Inside a robot's forearm, a hollow shaft takes 25 N m at up to 3,400 rev/min from a gear wheel at the back to a reducer at the front, while a second shaft, 35 mm thick, turns inside it. Along the axis from the wheel's rear face: the wheel (bore 49.97, 4 mm key) fills 0 to 10 mm, a 6910 bearing with a 50 mm bore 18 to 30, a seal for a 50 mm shaft 336 to 344, and the reducer's input (bore 49.97, 4 mm key) 362 to 382. The inner shaft's rear bearing, 42 mm outside and 7 wide, sits in the rear end. The maker needs 40 a year.

All four outer seats ask for 50 mm, so I leave the outside plain and cut the piece from ground, hardened shafting, 382 mm long. Wheel and reducer input are pressed on with 0.03 mm and keyed as well. The 6910's inner ring turns under the wheel's steady push and needs a tight seat, but shafting ground to h6 may be 0.016 mm under size, and the ring would creep. So I have it bonded to the shaft with retaining compound, which fills that play.

The bore is 41 mm, 3 mm clear all round the inner shaft. Twisting is no concern: 25 N m on a 50/41 tube gives about 2 MPa. The thin wall matters at the keys. Keyseats 2.5 mm deep leave 2 mm of metal in front, and 1.5 mm at the back, over the bearing seat. That is why the keys are only 4 mm wide.

The pressed wheel squeezes the bearing seat slightly. I grind the seat to 42.04 mm, so that the ring slides in with play and is bonded.

Sharp outer edges would shave the pressed bores, so both ends have a chamfer of 0.3 mm. It is no larger because the rear keyseat starts only 0.5 mm from the end. The front edge and its keyseat could still cut the seal's lip, so the seal goes on over a thin sleeve that covers both.

The model, in build123d:

```python
"""H4 shaft."""

from collections import namedtuple
from dataclasses import dataclass, replace
from math import acos, radians, sin, tan
from build123d import *

H_FOREARM = 880
LEAD_IN = 0.5
SLIP = 0.04
TIGHT = 0.01
RUN = 0.1
EDGE_BREAK = 0.3  # chamfer on the plain shaft's ends; its rear keyseat starts 0.5 from the end
PITCH = {3: 0.5, 4: 0.7, 5: 0.8, 6: 1, 8: 1.25, 10: 1.5, 12: 1.75, 16: 2, 20: 2.5, 24: 3}
TAP_DRILL = {3: 2.5, 4: 3.3, 5: 4.2, 6: 5, 8: 6.8, 10: 8.5, 12: 10.2, 16: 14, 20: 17.5, 24: 21}
KEY_W = 4
Key = namedtuple("Key", "name w length deep ends")  # square in section; deep: its seat
KEY_2, KEY_3, KEY_4 = Key("Key 2", 2, 8, 1.2, "round"), Key("Key 3", 3, 8, 1.8, "round"), Key("Key 4", KEY_W, 9, 2.5, "round")  # for light pulleys, and for hubs that are pressed on as well
SQUARE_KEY = Key("Key 4x10", KEY_W, 10, 2.5, "square")
AXES = {"+x": (1, 0, 0), "-x": (-1, 0, 0), "+y": (0, 1, 0), "-y": (0, -1, 0), "+z": (0, 0, 1), "-z": (0, 0, -1)}
HERE = Location()


def on(axis, x=0, y=0, z=0):
    """A frame at that point whose z is the named axis; its x is x, or y where z lies along x."""
    return Location(Plane((x, y, z), x_dir=(0, 1, 0) if axis[1] == "x" else (1, 0, 0), z_dir=AXES[axis]))


def up(z):
    return Pos(0, 0, z)


def outline(corners):
    """A face through corners (x, y), or (x, y, radius) where they are rounded."""
    points, runs = [Vector(*c[:2]) for c in corners], []
    for k, (c, p) in enumerate(zip(corners, points)):
        a, b = (points[k - 1] - p).normalized(), (points[(k + 1) % len(points)] - p).normalized()
        if len(c) > 2 and c[2]:
            half = acos(a.dot(b)) / 2
            runs.append((p + a * (c[2] / tan(half)), p + (a + b).normalized() * (c[2] / sin(half) - c[2]), p + b * (c[2] / tan(half))))
        else:
            runs.append((p,))
    return joined(runs)


def joined(runs):
    """The face inside corner points and three-point arcs, with straights between them."""
    edges = []
    for k, run in enumerate(runs):
        if (runs[k - 1][-1] - run[0]).length > 1e-5:
            edges.append(Edge.make_line(runs[k - 1][-1], run[0]))
        if len(run) == 3:
            edges.append(Edge.make_three_point_arc(*run))
    face = Face(Wire(edges))
    return face if face.normal_at().Z > 0 else -face


def rect(x0, x1, y0, y1, r=0):
    return outline([(x0, y0, r), (x1, y0, r), (x1, y1, r), (x0, y1, r)])


def disc(d, x=0, y=0):
    return Face(Wire.make_circle(d / 2, Plane((x, y, 0))))


def pad(sketch, at, length, draft=0, edge=0, mode=Mode.ADD):
    """Extrudes a sketch along z of a frame, with draft, and rounds its far edge."""
    solid = extrude(sketch, length, dir=(0, 0, 1), taper=draft, mode=Mode.PRIVATE).solid()
    if edge:
        solid = solid.fillet(edge, solid.faces().sort_by(Axis.Z)[-1].edges())
    add(at * solid, mode=mode)


def rod(d, z0, z1, at=HERE, mode=Mode.ADD):
    pad(disc(d), at * up(z0), z1 - z0, mode=mode)


def turn(profile, at=HERE, mode=Mode.ADD):
    """Revolves a profile of (radius, z) or (radius, z, fillet) about z of a frame."""
    add(at * Rot(0, 0, 83) * revolve(Plane.XZ * outline(profile), Axis.Z, mode=Mode.PRIVATE), mode=mode)


@dataclass
class Cut:
    """A machined feature. z of its frame points to the tool; z = 0 is the finished face, or the mouth of a bore or hole."""
    kind: str
    at: Location
    d: float = 0
    depth: float = 0
    cored: float = 0  # the diameter that is open already
    points: tuple = ((0, 0),)
    sketch: Face = None
    through: bool = False
    key: Key = None


def pocket(at, sketch, depth):
    return Cut("pocket", at, depth=depth, sketch=sketch)


def pilot_hole(cut):
    """Diameter and full depth of the drill that goes before a tap or reamer."""
    return (TAP_DRILL[cut.d], cut.depth + 2 * PITCH[cut.d]) if cut.kind == "tap" else (cut.d - 0.2, cut.depth + 1)


def removed(cut):
    """What one feature takes away, in its own frame."""
    r, h = cut.d / 2, cut.depth
    if cut.sketch:
        return Solid.extrude(cut.sketch, (0, 0, h if cut.kind == "flat" else -h))
    if cut.kind == "face":
        profile = [(0, 0), (r, 0), (r, h), (0, h)]
    elif cut.kind == "spigot":
        inner = cut.cored / 2
        profile = [(inner, 0), (r, 0), (r, h + 1), (inner - LEAD_IN - 1, h + 1), (inner, h - LEAD_IN)]
    elif cut.kind == "seat":
        profile = [(0, -h), (r, -h), (r, -LEAD_IN), (r + LEAD_IN, 0), (0, 0)]
    elif cut.kind in ("tap", "ream") and not cut.through:
        d, deep = pilot_hole(cut)
        profile = [(0, -deep - d / 2 * tan(radians(20))), (d / 2, -deep), (d / 2, -h), (r, -h), (r, 0), (0, 0)]
    else:
        profile = [(0, -h), (r, -h), (r, 0), (0, 0)]
    return Solid.revolve(Plane.XZ * outline(profile), 360, Axis.Z)


def machine(*cuts):
    """Takes these features out of the part in hand."""
    holes = [cut for cut in cuts if cut.kind in ("drill", "tap", "ream")]
    for batch in (*([cut] for cut in cuts if cut.kind not in ("drill", "tap", "ream")), holes):
        if batch:
            add([cut.at * Pos(x, y) * tool for cut, tool in zip(batch, map(removed, batch)) for x, y in cut.points], mode=Mode.SUBTRACT)


Motor = namedtuple("Motor", "name frame length pilot circle screw screw_length shaft shaft_length key watts torque rpm grams")
M80L = Motor("Servo 1.6 kW", 80, 250, 70, 90, 5, 16, 19, 55, 6, 1600, 5.1, 6000, 6200)
M80 = Motor("Servo 1.2 kW", 80, 225, 70, 90, 5, 16, 19, 55, 6, 1200, 4, 6000, 5200)
FACE = 10
SNAP_RINGS, TAIL, SHIM_T = {12: (11.4, 1.3, 1), 30: (29.2, 2.3, 1.5)}, 3, 1  # type SW, by shaft: groove, width, thickness; the shaft runs on for a tail behind its wheel
Bevel = namedtuple("Bevel", "name module teeth mate face hub back bore")  # back: from the apex to the hub's end
MITRE_30 = Bevel("Mitre gear 30", 2, 30, 30, 11, 42, 44, 30)
MITRE_20 = Bevel("Mitre gear 20", 1.5, 20, 20, 6, 22, 21, 12)
BEARINGS = {6000: (10, 26, 8), 6006: (30, 55, 13), 6200: (10, 30, 9), 6202: (15, 35, 11), 6801: (12, 21, 5), 6805: (25, 37, 7), 6806: (30, 42, 7), 6809: (45, 58, 7), 6901: (12, 24, 6), 6910: (50, 72, 12)}


def usual_key(d):
    """DIN 6885 for solid shafts; the thin walls of the hollow ones take no more than 4."""
    return KEY_2 if round(d) <= 8 else KEY_3 if round(d) <= 10 else KEY_4


def keyseat(d, z, k=None):
    """In a shaft along z, toward x. Its round ends lie beyond those of a square-ended key."""
    k = k or usual_key(d)
    half = (k.length + k.w * (k.ends == "square")) / 2
    return replace(pocket(on("+x", d / 2, 0, z), rect(-k.w / 2, k.w / 2, -half, half, k.w / 2), k.deep), key=k)


COLLAR_END = 181
MOTOR_PLATE_T = 12
FOREARM_ROOT = COLLAR_END + MOTOR_PLATE_T
FOREARM_END = H_FOREARM - 245
Shaft = namedtuple("Shaft", "d bar bore start end front_key servo motor clocked seat tail key mitre nose")
NOSE_BEARING = 6901  # a pair of them carries the mitre gear of the H6 shaft
H_SHAFTS = (Shaft(50, 50, 41, FOREARM_ROOT + 30, FOREARM_END - 30, 10, M80L, 90, 0, 6806, 0, KEY_4, None, 0),
            Shaft(30, 35, 19, FOREARM_ROOT + 16, H_FOREARM - MITRE_20.back - SHIM_T, 17.4, M80, 220, 90, 6801, TAIL, SQUARE_KEY, MITRE_30, BEARINGS[6006][2]),
            Shaft(12, 14, 0, FOREARM_ROOT + 2, H_FOREARM - 10.5, 5.5, M80, 320, 90, None, TAIL, SQUARE_KEY, MITRE_20, 2 * BEARINGS[NOSE_BEARING][2] + SHIM_T))


def wheel_end(s):
    """From a shaft's tail to the front of its wheel."""
    return s.tail + FACE


def shaft_keyseats(s):
    return [keyseat(s.d, (s.tail + wheel_end(s)) / 2, s.key), keyseat(s.d, s.end - s.start - s.front_key)]


def shaft_journals(s):
    """Ground seats of wheel, rear bearing, front bearing and mitre gear: diameter, from, to. The front bearing locates the shaft; the rear one has room to float."""
    shim, mitre = wheel_end(s) + 2 * SHIM_T, H_FOREARM - s.mitre.back - s.start
    return [(s.d - SLIP / 2, 0, shim), (s.d + TIGHT, shim, shim + 8), (s.d + TIGHT, mitre - s.nose, mitre), (s.d, mitre, s.end - s.start)]


def shaft_seats(s):
    """Ground seats for the next shaft's bearings: diameter, from, to. The pair in front takes the thrust of its mitre gear.
    The gears outside close a seat by up to 0.02, so the rings slide in with play, and are bonded with retaining compound."""
    if not s.seat:
        return []
    (_, d, width), (_, nose, pair), length = BEARINGS[s.seat], BEARINGS[NOSE_BEARING], s.end - s.start
    return [(d + SLIP, 0, width)] + [(nose + SLIP, length - 2 * pair, length)] * (s is H_SHAFTS[1])


def shaft_groove(s):
    """For the snap ring behind the wheel: diameter, from, to."""
    groove, _, thick = SNAP_RINGS[s.d]
    return groove, s.tail - thick - RUN, s.tail


def stepped(*steps):
    """A shaft's profile from (diameter, from, to), with a lead-in at both ends."""
    points = [p for d, z0, z1 in steps for p in ((d / 2, z0), (d / 2, z1))]
    (r0, z0), (r1, z1) = points[0], points[-1]
    return [(0, z0), (r0 - LEAD_IN, z0), (r0, z0 + LEAD_IN), *points[1:-1], (r1, z1 - LEAD_IN), (r1 - LEAD_IN, z1), (0, z1)]


s = H_SHAFTS[0]

with BuildPart() as shaft:
    if s.tail:
        wheel, rear, front, mitre = shaft_journals(s)
        turn(stepped(wheel, rear, (s.bar, rear[2], front[1]), front, mitre))
        rod(s.d + 1, *shaft_groove(s)[1:], mode=Mode.SUBTRACT)
        rod(*shaft_groove(s))
    else:
        rod(s.d, 0, s.end - s.start)  # shafting ground to h6: the 6910's inner ring is bonded on
        chamfer(shaft.edges().filter_by(GeomType.CIRCLE), EDGE_BREAK)
    if s.bore:
        rod(s.bore, 0, s.end - s.start, mode=Mode.SUBTRACT)
    for d, z0, z1 in shaft_seats(s):
        rod(d, z0, z1, mode=Mode.SUBTRACT)
    machine(*shaft_keyseats(s))

result = shaft.part
```
